This plate closes the rear of a small motor and carries a bearing, boards and cover screws. Sizes in mm, heights forward from the plate's rear face.

The housing ends at 2, with a 30 bore, M2 screws on a 33.6 circle at 80, 200 and 320 degrees and a 2 dowel at 110. Bearing: 15 x 4, ends at 6.5, pushed forward by a spring washer, 14.6 x 12.6, 0.8 high, 10 N. Coils leave 19.2 free past 4.8. Behind, a 19 magnet hub turns from -2.5 to 0, with an 11.4 nose to 2.5. A board hangs at -4 on M2 studs on 32, at 43, 138, 226 and 283 degrees. Three M2 cover screws on 25, at 66, 186 and 306 degrees, pull back 250 N each. The cover slides on over the plate with a 37.4 bore. Five motor leads pass at radius 12.4, angle 0, with their 9.6 x 1.4 plug. Yearly need: 2,000.

The bearing must run true to the motor's bore, so spigot and bearing seat are turned in one chucking from 6061-T6 bar; the rest is milled.

The rim is 2 mm thick and the web inside it 4 mm, which gives the cover screws their thread. Three curved slots, 3 mm wide, leave spokes exactly where those screws sit, and one slot passes the motor's plug. Behind the plate the motor's leads bend outward over that slot's outer edge, and a sharp edge can chafe them through, so it has a 0.2 mm chamfer on both faces, from -20 to 20 degrees, where the leads cross it. The chamfer can't run the whole way round, as the column at 43 degrees stands only 0.2 mm from the slot. The bearing's boss is 18 mm across, 0.6 mm inside the coils. Its seat has 0.015 mm of play, so that the ring can slide under the spring washer, which rests on a lip with a 12.2 mm bore.

Four columns, 3.8 mm across and 4 mm high, hold the board, apart from the cover's screws, so the board carries none of the cover's load. A thin wall of 20 mm bore stands round the turning magnet hub, 0.5 mm clear of it, and keeps the leads away.

The part in CadQuery (millimetres):

```python
"""Bearing plate, z = 0 at its rear face. Sizes named _Z count from the rear end of the whole product, 19.5 further back."""

import math

import cadquery as cq

SEAM_Z = 24.0  # cover to housing
RIM_Z = 39.5  # front face of the housing
EDGE = 0.2
LEAD_IN = 0.3  # chamfer on spigots, seats and shaft ends
SLIP = 0.03  # play of a spigot, off its diameter
BEARING_SLIDE = 0.015  # play of a ring that floats along the axis
M2_CLEAR = 2.2
MOUTH = 0.15  # chamfer of small holes
STATOR_D = 30.0
SHAFT_BEARING = (10.0, 15.0, 4.0)  # 6700
REAR_BEARING_Z = 22.0
WASHER_ROOM = 0.8
HOUSING_L = RIM_Z - SEAM_Z
COVER_SPIGOT_L = 2.5
HOUSING_END = -HOUSING_L - COVER_SPIGOT_L
POST_CIRCLE, POST_ANGLES = 25.0, [66, 186, 306]
COLUMN_CIRCLE, COLUMN_ANGLES = 32.0, [43, 138, 226, 283]
PLATE_D, PLATE_T = 37.0, 2.0
PLATE_Z = RIM_Z + HOUSING_END - PLATE_T
PLATE_WEB_T, PLATE_BOSS_D, PLATE_LIP_D = 4.0, 18.0, 12.2
PLATE_SCREW_CIRCLE = 33.6
PLATE_SCREW_ANGLES = [80, 200, 320]
DOWEL_D = 2.0
DOWEL_ANGLE = 110
DOWEL_HOLE_D = DOWEL_D + SLIP
PLATE_SLOT_R, PLATE_SLOT_W, PLATE_SLOT_ARC = 12.4, 3.0, 76
PLATE_SLOT_ANGLES = [(a + 60) % 360 for a in POST_ANGLES]
LEAD_EDGE_D, LEAD_EDGE_ARC = 2 * PLATE_SLOT_R + PLATE_SLOT_W, 40  # the slot's outer edge, broken where the motor's leads bend over it
COLUMN_D, COLUMN_L = 3.8, 4.0  # the encoder board sits on these bosses
GUARD_D, GUARD_BORE_D, GUARD_L, GUARD_FLOOR = 21.6, 20.0, 2.5, 0.5  # a wall between the motor's leads and its encoder hub
PLATE_L = REAR_BEARING_Z + SHAFT_BEARING[2] - PLATE_Z
PLATE_LIP_T = REAR_BEARING_Z - WASHER_ROOM - PLATE_Z
SPIGOT_R = (STATOR_D - SLIP) / 2
SEAT_R = (SHAFT_BEARING[1] + BEARING_SLIDE) / 2
PLATE = [
    # outside, rear to front
    (GUARD_D / 2, -GUARD_L),
    (GUARD_D / 2, 0),
    (PLATE_D / 2, 0),
    (PLATE_D / 2, PLATE_T - EDGE),
    (PLATE_D / 2 - EDGE, PLATE_T),
    (SPIGOT_R, PLATE_T),
    (SPIGOT_R, PLATE_WEB_T - LEAD_IN),
    (SPIGOT_R - LEAD_IN, PLATE_WEB_T),
    (PLATE_BOSS_D / 2, PLATE_WEB_T),
    (PLATE_BOSS_D / 2, PLATE_L - LEAD_IN),
    (PLATE_BOSS_D / 2 - LEAD_IN, PLATE_L),
    # inside, front to rear
    (SEAT_R + LEAD_IN, PLATE_L),
    (SEAT_R, PLATE_L - LEAD_IN),
    (SEAT_R, PLATE_LIP_T),
    (PLATE_LIP_D / 2, PLATE_LIP_T),
    (PLATE_LIP_D / 2, GUARD_FLOOR + LEAD_IN),
    (PLATE_LIP_D / 2 + LEAD_IN, GUARD_FLOOR),
    (GUARD_BORE_D / 2, GUARD_FLOOR),
    (GUARD_BORE_D / 2, -GUARD_L + EDGE),
    (GUARD_BORE_D / 2 + EDGE, -GUARD_L),
]


def polar(r, angle):
    return (r * math.cos(math.radians(angle)), r * math.sin(math.radians(angle)))


def ring_of(circle, angles):
    """Places on a bolt circle."""
    return [polar(circle / 2, a) for a in angles]


def turned(points, arc=360):
    """A half section of (radius, z) corners, revolved about z."""
    return cq.Workplane("XZ").polyline(points).close().revolve(arc, (0, 0, 0), (0, 1, 0))


def drilled(body, circle, angles, d, depth, z=0.0):
    """Holes with a chamfered mouth, drilled forward from height z."""
    rear = cq.Workplane(cq.Plane((0, 0, z), (1, 0, 0), (0, 0, -1)))
    places = [(x, -y) for x, y in ring_of(circle, angles)]  # seen from the rear, y is reversed
    return body.copyWorkplane(rear).pushPoints(places).cskHole(d, d + 2 * MOUTH, 90, depth)


def arc_slot(angle):
    inner, outer = PLATE_SLOT_R - PLATE_SLOT_W / 2, PLATE_SLOT_R + PLATE_SLOT_W / 2
    start, end = angle - PLATE_SLOT_ARC / 2, angle + PLATE_SLOT_ARC / 2
    return (
        cq.Workplane("XY")
        .moveTo(*polar(inner, start))
        .threePointArc(polar(inner, angle), polar(inner, end))
        .tangentArcPoint(polar(outer, end), relative=False)
        .threePointArc(polar(outer, angle), polar(outer, start))
        .tangentArcPoint(polar(inner, start), relative=False)
        .close()
        .extrude(PLATE_WEB_T)
    )


columns = (
    cq.Workplane("XY")
    .pushPoints(ring_of(COLUMN_CIRCLE, COLUMN_ANGLES))
    .circle(COLUMN_D / 2)
    .extrude(-COLUMN_L)
)
plate = turned(PLATE).union(columns)
plate = drilled(plate, COLUMN_CIRCLE, COLUMN_ANGLES, 2, COLUMN_L + PLATE_T, -COLUMN_L)

for angle in PLATE_SLOT_ANGLES:  # between the spokes; the motor's plug and leads pass through one
    plate = plate.cut(arc_slot(angle))

lead_edge = turned(
    [
        (PLATE_SLOT_R, 0),
        (LEAD_EDGE_D / 2 + EDGE, 0),
        (LEAD_EDGE_D / 2 - EDGE, 2 * EDGE),
        (LEAD_EDGE_D / 2 - EDGE, PLATE_WEB_T - 2 * EDGE),
        (LEAD_EDGE_D / 2 + EDGE, PLATE_WEB_T),
        (PLATE_SLOT_R, PLATE_WEB_T),
    ],
    LEAD_EDGE_ARC,
)
plate = plate.cut(lead_edge.rotate((0, 0, 0), (0, 0, 1), -LEAD_EDGE_ARC / 2))  # chamfers both faces

for circle, angles, d in (
    (PLATE_SCREW_CIRCLE, PLATE_SCREW_ANGLES, M2_CLEAR),
    (POST_CIRCLE, POST_ANGLES, 2),
    (PLATE_SCREW_CIRCLE, [DOWEL_ANGLE], DOWEL_HOLE_D),
):
    plate = drilled(plate, circle, angles, d, PLATE_WEB_T)

result = plate
```
